When a robot's swivel overruns, a pin under its turret pushes a swinging dog against one of two crush buffers, and this plate carries dog, buffers and the 20 mm steel horseshoe welded on behind them, passing a blow of up to 155 kN into the cast base. It lies on the base's top face beside a reducer flange of 347 mm diameter centred on the swivel axis, and the pin's end sweeps past 13 mm above that face. Measured behind the axis and to each side, it meets the dog's M16 pivot screw (300, 0), the buffers' M5 screws (241.9, ±83.3), M12 threads in the base (192, ±119), two 27.9 mm pins standing in the base (182, ±91) and, on the left only, a 10 mm zeroing pin (158, 114); one per robot, 400 a year.

The plate must weld to the horseshoe and bear hard on the two pins, so it is S355, laser cut, then tapped and reamed.

It is 10 mm thick, which leaves 3 mm under the sweeping pin. If both pins share the blow, their holes bear 155,000/(2 × 28 × 10) = 277 MPa, under the 355 MPa yield. The sharing won't be perfect, so some local yielding is accepted, and the holes are checked after every full blow.

Both holes are round, 28 mm, with 0.1 mm of play on the pins. A slot would ease the fit, but would leave one pin out of the blow. The M12 screws have 13.5 mm clearance holes and only hold the plate down.

The inner edge is hollowed to pass the reducer's flange by 3 mm. The outline is otherwise symmetrical, because the dog strikes to either side; only the zeroing hole breaks the symmetry.

The part in FreeCAD (millimetres):

```python
"""Dog plate. The origin is on the swivel axis at the base's underside, 210 mm below the face that the plate lies on; x points forward, so that the plate lies at negative x, y to the left and z up."""

import math
import FreeCAD as App
import Part
from FreeCAD import Vector

CLEAR = {3: 3.4, 4: 4.5, 5: 5.5, 6: 6.6, 8: 9, 10: 11, 12: 13.5, 16: 17.5}
HOME_PIN = 10
BASE_TOP = 210
BUFFER_L = 42
BUFFER_SCREW_X = 8
DOG_X = -300
DOG_PLATE_T = 10
DOG_HALF = 20
DOG_SWING = 23
DOG_BUFFER_AT = 86
PIVOT_M = 16
DOG_DOWEL = (30, 55, 28)


def polar(r, angle, centre=(0, 0)):
    return centre[0] + r * math.cos(math.radians(angle)), centre[1] + r * math.sin(math.radians(angle))


def outline(corners, z):
    """The face at z inside corners (x, y, radius)."""
    points, arcs, edges = [Vector(x, y, z) for x, y, r in corners], [], []
    for k, (p, corner) in enumerate(zip(points, corners)):
        r = corner[2]
        back, on = (points[k - 1] - p).normalize(), (points[(k + 1) % len(points)] - p).normalize()
        half = back.getAngle(on) / 2
        arcs.append((p + back * (r / math.tan(half)), p + (back + on).normalize() * (r / math.sin(half) - r), p + on * (r / math.tan(half))))
    for (a, middle, b), following in zip(arcs, arcs[1:] + arcs[:1]):
        edges.append(Part.Arc(a, middle, b).toShape())
        edges.append(Part.LineSegment(b, following[0]).toShape())
    return Part.Face(Part.Wire(edges))


def holes(points, d):
    """Through holes in the plate."""
    return [Part.makeCylinder(d / 2, DOG_PLATE_T, Vector(x, y, BASE_TOP)) for x, y in points]


def flipped(points):
    """The same points as seen on a plane that looks the other way."""
    return [(p[0], -p[1], *p[2:]) for p in points]


S_HOME = [(-158, 114)]
DOG_SCREWS, DOG_DOWELS = [(-192, y) for y in (-119, 119)], [(-182, y) for y in (-91, 91)]


def beside_dog(along, aside):
    """A point on the dog plate, from the pivot of the dog as it touches the left buffer."""
    return polar(aside, DOG_SWING + 90, polar(along, DOG_SWING, (DOG_X, 0)))


def mirrored(half):
    return half + flipped(half)[::-1]


DOG_BACK = DOG_HALF + BUFFER_L

plate = outline(mirrored([(-180, 45, 60), (-142, 106, 6), (-142, 134, 6), (-230, 134, 24), (-285, 110, 24), (-342, 24, 40)]), BASE_TOP).extrude(Vector(0, 0, DOG_PLATE_T))

cuts = holes(DOG_SCREWS, CLEAR[12])
cuts += holes([(DOG_X, 0)], PIVOT_M)
cuts += holes(mirrored([beside_dog(DOG_BUFFER_AT, DOG_BACK - BUFFER_SCREW_X)]), 5)
cuts += holes(DOG_DOWELS, DOG_DOWEL[2])
cuts += holes(S_HOME, HOME_PIN)

result = plate.cut(cuts)
Part.show(result)
```
